This shaft drives the last axis of a robot's wrist from a motor at the elbow, carrying 8 N m at up to 3,930 rpm inside a 16 mm tube that turns at another speed. From the front face of its driving gear, which has a 12 mm bore 37.5 mm deep with a 4 mm keyway, two bronze bushes 20 mm long and of 12 mm bore sit on it at 390 and 750 mm to steady it in the tube, a 12 mm lip seal follows at 783 mm, and from 798 to 815 mm it must slide blind into an internal spline of module 0.5 and 21 teeth. It runs in grease, and we need 1,500 a year.

A solid bar of C45 is enough, sawn to 850 mm and ground to 11.96 mm so that gear, bushes and seal all slide over one diameter.

Speed is the risk. Held only at its ends, such a bar would whirl at about 2,000 rpm. The bushes leave no free length above 390 mm, which would lift the figure to roughly 9,500 in a rigid tube. But the steel tube, 24 mm outside and 785 mm long, bends too: held at its ends, it and the bar whirl together at about 4,900, a quarter above 3,930.

The front 16 mm is hobbed with the 21 teeth. Their crest is ground to 11.5 mm, below the main diameter, so bushes and seal can pass over them. A neck of 9.1 mm behind the teeth gives the hob its run-out. That is the thinnest section, and 8 N m makes 54 MPa of shear there.

At the rear a 14 mm seat takes the key. Both ends taper, because the front one has to find its spline unseen. The track under the seal is hardened against wear.

The part in CadQuery (millimetres):

```python
"""Drive shaft, along z from its rear end, which lies 36 mm behind the front face of its gear."""

import math
import cadquery as cq


def polar(radius, angle):
    return radius * math.cos(angle), radius * math.sin(angle)


FOREARM_LENGTH = 1016
LEAD_IN = 0.5
PLAY = 0.04
PRESS = 0.03
PRESSURE_ANGLE = 20
KEYS = {3: (3, 1.8), 4: (4, 2.5), 5: (5, 3), 6: (6, 3.5), 8: (7, 4)}  # DIN 6885: height, depth in the shaft

DRIVE_SHAFT, DRIVE_SHAFT_SPAN = 12, (84, FOREARM_LENGTH - 82)
DRIVE_KEY = (4, 14)
DRIVE_KEY_AT = 10
DRIVE_TAPER, SPLINE_NECK, NECK_DEPTH, NECK_BLEND = (0.45, 1.5), 6, 1.2, 4  # the neck lets the hob run out
SHAFT_LENGTH = DRIVE_SHAFT_SPAN[1] - DRIVE_SHAFT_SPAN[0]
SPLINE_MODULE, SPLINE_COUNT, SPLINE_START = 0.5, 21, SHAFT_LENGTH - 16
SPLINE_PLAY = 0.03


def half_gap(module, count, backlash, r):
    """Half the angle between two involute flanks at a radius, in radians."""
    angle = math.radians(PRESSURE_ANGLE)
    base = module * count / 2 * math.cos(angle)
    roll = math.acos(base / max(r, base))
    return (math.pi / 2 + backlash) / count + math.tan(roll) - roll - math.tan(angle) + angle


def tooth_gap(module, count, backlash, start, end):
    """The gap between two involute teeth, about the x axis."""
    root, beyond = module * (count / 2 - 1.25), module * (count / 2 + 1.15)
    radii = [root + (beyond - root) * k / 6 for k in range(7)]
    upper = [polar(r, half_gap(module, count, backlash, r)) for r in radii]
    lower = [(x, -y) for x, y in upper]
    return (
        cq.Workplane("XY", origin=(0, 0, start))
        .moveTo(*lower[0])
        .spline(lower[1:], includeCurrent=True)
        .lineTo(beyond + module, 0)
        .lineTo(*upper[-1])
        .spline(upper[-2::-1], includeCurrent=True)
        .threePointArc((root, 0), lower[0])
        .close()
        .extrude(end - start)
    )


# The ground outside and the spline's crest, each tapered at its end to lead it in
r = (DRIVE_SHAFT - PLAY) / 2
crest = SPLINE_MODULE * (SPLINE_COUNT + 2) / 2
drop, run = DRIVE_TAPER
start, end = SPLINE_START - SPLINE_NECK, SPLINE_START
shaft = (
    cq.Workplane("XZ")
    .polyline([
        (0, 0),
        (r - drop, 0),
        (r, run),
        (r, start),
        (crest, end),
        (crest, SHAFT_LENGTH - 2 * LEAD_IN),
        (crest - 0.2, SHAFT_LENGTH),
        (0, SHAFT_LENGTH),
    ])
    .close()
    .revolve(360, (0, 0, 0), (0, 1, 0))
)

# Spline neck
neck = crest - NECK_DEPTH
neck_outline = (
    cq.Sketch()
    .push([(neck + DRIVE_SHAFT / 2, (start + end) / 2)])
    .rect(DRIVE_SHAFT, end - start + 2 * NECK_BLEND)
    .reset()
    .vertices()
    .fillet(NECK_BLEND)
)
shaft = shaft.cut(cq.Workplane("XZ").placeSketch(neck_outline).revolve(360, (0, 0, 0), (0, 1, 0)))

# Key seat
key_seat = (
    cq.Workplane(cq.Plane(origin=(DRIVE_SHAFT / 2, 0, DRIVE_KEY_AT), xDir=(0, 0, 1), normal=(1, 0, 0)))
    .slot2D(DRIVE_KEY[1], DRIVE_KEY[0] - PRESS)
    .extrude(-KEYS[DRIVE_KEY[0]][1])
)
shaft = shaft.cut(key_seat)

# Spur teeth, one of them centred on the x axis
gap = tooth_gap(SPLINE_MODULE, SPLINE_COUNT, SPLINE_PLAY / SPLINE_MODULE, SPLINE_START, SHAFT_LENGTH).val()
gaps = (
    cq.Workplane("XY")
    .polarArray(0, 180 / SPLINE_COUNT, 360, SPLINE_COUNT)
    .eachpoint(lambda loc: gap.moved(loc))
)

result = shaft.cut(gaps)
```
